One block serves as both wings and the beak of a toy bird, so 60,000 are needed a year. Datum: middle of its root end, x outward.

As a wing:
- a shoulder stud, 4 mm long and 4.84 mm across two lands in the plane of the bend, enters the root along x;
- it should sweep forward like a wing, and reach no more than 55 mm out.

As the beak:
- it hangs from a neck block whose socket, 4.8 mm across and 4.2 mm deep, faces it at x = 8, 8 mm to one side of its middle plane;
- it points forward and turns down. A spinning pointer passes below, between x = 31 and 39, and reaches up to 26 mm below the datum.

More blocks may be plugged onto its tip and sides. It is pulled off by hand at about 10 N and dropped often.

The pointer decides the bend. Two 24 mm arms at 55° put the tip 38 mm out and 20 mm down. The lowest edge of the tip's stud is then about 24 mm down, 2 mm clear of the pointer.

The beam is ABS, injection-moulded, 8 mm wide in the plane of the bend and 16 mm thick. Pockets from both faces leave walls of about 1.4 mm and a 1.4 mm middle web, with rounded corners. The web meets the root socket just where the shoulder stud's lands press.

Each arm has a side stud 8 mm from its end, with a 14 mm deep hole behind it. One of these studs holds the beak to the neck.

The stud on the tip points 35° away from the line on which its side core draws. A straight bore would trap the core, so that stud has a shallow conical hollow instead.

The model, in FreeCAD:

```python
"""Bent beam."""

import math
import FreeCAD as App
import Part
from FreeCAD import Vector

CELL = 16  # grid pitch, and the width of every block
FLAT = 8  # thickness of the flat blocks
HOLE = 4.8  # every hole and socket
GRIP = 0.04  # interference across the two lands of a stud or a cross socket
STUD_LAND, STUD_EASE = 15, 0.08  # degrees that a land spans; depth of the easing between the lands
STUD_L = 4
STUD_BORE = 2.8
SOCKET_L = 4.2
LEAD = 0.3  # lead-in chamfer of studs and holes
EDGE = 0.25  # broken edge of a block
CORNER = 0.5
DRAFT = 1
SLOPE = math.tan(math.radians(DRAFT))
SEAT = 2.9  # length of a gripping face that runs along the mould's pull
WEB = 1.4
ARM, BEND = 24, 55  # bent beam
BENT_POCKETS, BENT_POCKET_W = [(2.9, 3), (13.5, 3.8), (18.5, 3.8)], 5.2  # place along an arm, length; width
STUD_SLIT = (1, 1.5)  # width and depth, in the bent beam's side studs
WALL = 2
X, Y, Z = Vector(1, 0, 0), Vector(0, 1, 0), Vector(0, 0, 1)


def pos(x, y, z=0):
    return App.Placement(Vector(x, y, z), App.Rotation())


def placed(shape, place):
    return shape.transformed(place.toMatrix())


def rounded(corners, radius, inset, z):
    """A counterclockwise outline at height z with rounded corners, moved inward by the inset."""
    arcs = []
    for i, corner in enumerate(corners):
        before = (corner - corners[i - 1]).normalize()
        after = (corners[(i + 1) % len(corners)] - corner).normalize()
        bend = math.copysign(radius, before.cross(after).z)  # negative in an inside corner
        n1, n2 = Vector(-before.y, before.x, 0), Vector(-after.y, after.x, 0)
        middle = (n1 + n2).normalize()
        setback = radius * math.tan(before.getAngle(after) / 2)
        centre = corner - before * setback + n1 * bend + Vector(0, 0, z)
        arcs.append([centre - n * (bend - inset) for n in (n1, middle, n2)])
    edges = []
    for i, arc in enumerate(arcs):
        edges.append(Part.LineSegment(arcs[i - 1][2], arc[0]).toShape())
        edges.append(Part.Arc(*arc).toShape())
    return Part.Wire(edges)


def rectangle(length, width, z):
    x, y = length / 2, width / 2
    return Part.makePolygon([Vector(-x, -y, z), Vector(x, -y, z), Vector(x, y, z), Vector(-x, y, z), Vector(-x, -y, z)])


def hollow(length, width, mouth, floor, radius):
    """A drafted pocket from its mouth to its floor, with rounded inside corners."""
    narrowing = 2 * abs(mouth - floor) * SLOPE
    room = Part.makeLoft([rectangle(length, width, mouth), rectangle(length - narrowing, width - narrowing, floor)], True, True)
    return room.makeFillet(radius, [e for e in room.Edges if abs(e.CenterOfMass.z - mouth) > 0.01])


def turned(profile):
    """A round body about z from its (radius, height) profile."""
    points = [Vector(r, 0, z) for r, z in profile]
    return Part.Face(Part.makePolygon(points + points[:1])).revolve(Vector(0, 0, 0), Z, 360)


def hole_tool(diameter, depth, seat=SEAT):
    """A hole from z = 0 downward: a lead-in, a parallel seat."""
    r, knee = diameter / 2, LEAD + seat
    floor = [(r - (depth - knee) * SLOPE, -depth), (r, -knee)] if depth > knee + 0.5 else [(r, -depth)]
    return turned([(0, -depth), *floor, (r, -LEAD), (r + LEAD + 0.1, 0.1), (0, 0.1)])


STUD_R = (HOLE + GRIP) / 2


def solid_stud(length, seat):
    """Parallel for the length of its seat and tapered beyond. Two flatter arcs ease it, so that only a land at each end of x keeps the full diameter."""
    waist, edge = STUD_R - STUD_EASE, STUD_R * math.sin(math.radians(STUD_LAND / 2))
    shift = (STUD_R ** 2 - waist ** 2) / (2 * (waist - edge))
    skin = lambda r: turned([(0, -0.2), (r, -0.2), (r, seat), (r - 0.04, length - LEAD), (r - LEAD, length), (0, length)])
    stud = skin(STUD_R)
    for side in (-1, 1):
        place = App.Placement(Vector(0, side * shift, 0), App.Rotation(Z, side * 90))
        stud = stud.common(placed(skin(waist + shift), place))
    return stud.removeSplitter()


def hollow_stud(length):
    bore = Part.makeCone(STUD_BORE / 2 - length * SLOPE, STUD_BORE / 2, length)
    return solid_stud(length, length - STUD_L + SEAT).cut(bore)


def slanted_stud(slant):
    """Its hollow is a cone, wide enough for a side core that draws at that angle to the stud"""
    tip = 0.3
    depth = (STUD_BORE / 2 - tip) / math.tan(math.radians(slant + DRAFT))
    return solid_stud(STUD_L, SEAT).cut(Part.makeCone(tip, STUD_BORE / 2, depth, Vector(0, 0, STUD_L - depth)))


SOCKET = hole_tool(HOLE, SOCKET_L, SOCKET_L)


def facing(x, y, angle, z=0):
    """A place on a block's edge; its z points out of the block, at that angle from x."""
    return App.Placement(Vector(x, y, z), App.Rotation(Z, angle) * App.Rotation(Y, 90))


BENT_TIP = (ARM + ARM * math.cos(math.radians(BEND)), ARM * math.sin(math.radians(BEND)))


def on_arms(distance):
    """The two places on the bent beam at that distance from its ends."""
    return [pos(distance, 0), App.Placement(Vector(*BENT_TIP, 0), App.Rotation(Z, BEND)) * pos(-distance, 0)]


mitre, tip = FLAT / 2 * math.tan(math.radians(BEND / 2)), on_arms(0)[1]
ends = [tip.multVec(Vector(0, side * FLAT / 2, 0)) for side in (-1, 1)]
corners = [
    Vector(0, -FLAT / 2, 0),
    Vector(ARM + mitre, -FLAT / 2, 0),
    *ends,
    Vector(ARM - mitre, FLAT / 2, 0),
    Vector(0, FLAT / 2, 0),
]

# The upper half of the body, drafted from the parting plane, its edge broken
half = Part.makeLoft([rounded(corners, CORNER, 0, 0), rounded(corners, CORNER, CELL / 2 * SLOPE, CELL / 2)], True, True)
half = half.makeChamfer(EDGE, [e for e in half.Edges if e.CenterOfMass.z > CELL / 2 - 0.01])
for place, length in BENT_POCKETS:
    for arm in on_arms(place):
        half = half.cut(placed(hollow(length, BENT_POCKET_W, CELL / 2, WEB / 2, WEB / 2), arm))
half = half.cut(placed(hole_tool(HOLE, CELL / 2), pos(ARM, 0, CELL / 2)))
beam = half.fuse(half.mirror(Vector(0, 0, 0), Z)).removeSplitter()

slit = Part.makeBox(STUD_SLIT[0], 2 * HOLE, STUD_SLIT[1], Vector(-STUD_SLIT[0] / 2, -HOLE, STUD_L - STUD_SLIT[1]))
side_stud = hollow_stud(STUD_L).cut(slit)
for place in on_arms(CELL / 2):
    beam = beam.fuse(placed(side_stud, place * pos(0, 0, CELL / 2)))
    below = place * App.Placement(Vector(0, 0, -CELL / 2), App.Rotation(X, 180))
    beam = beam.cut(placed(hole_tool(HOLE, CELL - WALL), below))

beam = beam.fuse(placed(slanted_stud(90 - BEND), facing(*BENT_TIP, BEND)))
beam = beam.cut(placed(SOCKET, facing(0, 0, 180)))

result = beam.removeSplitter()
Part.show(result)
```
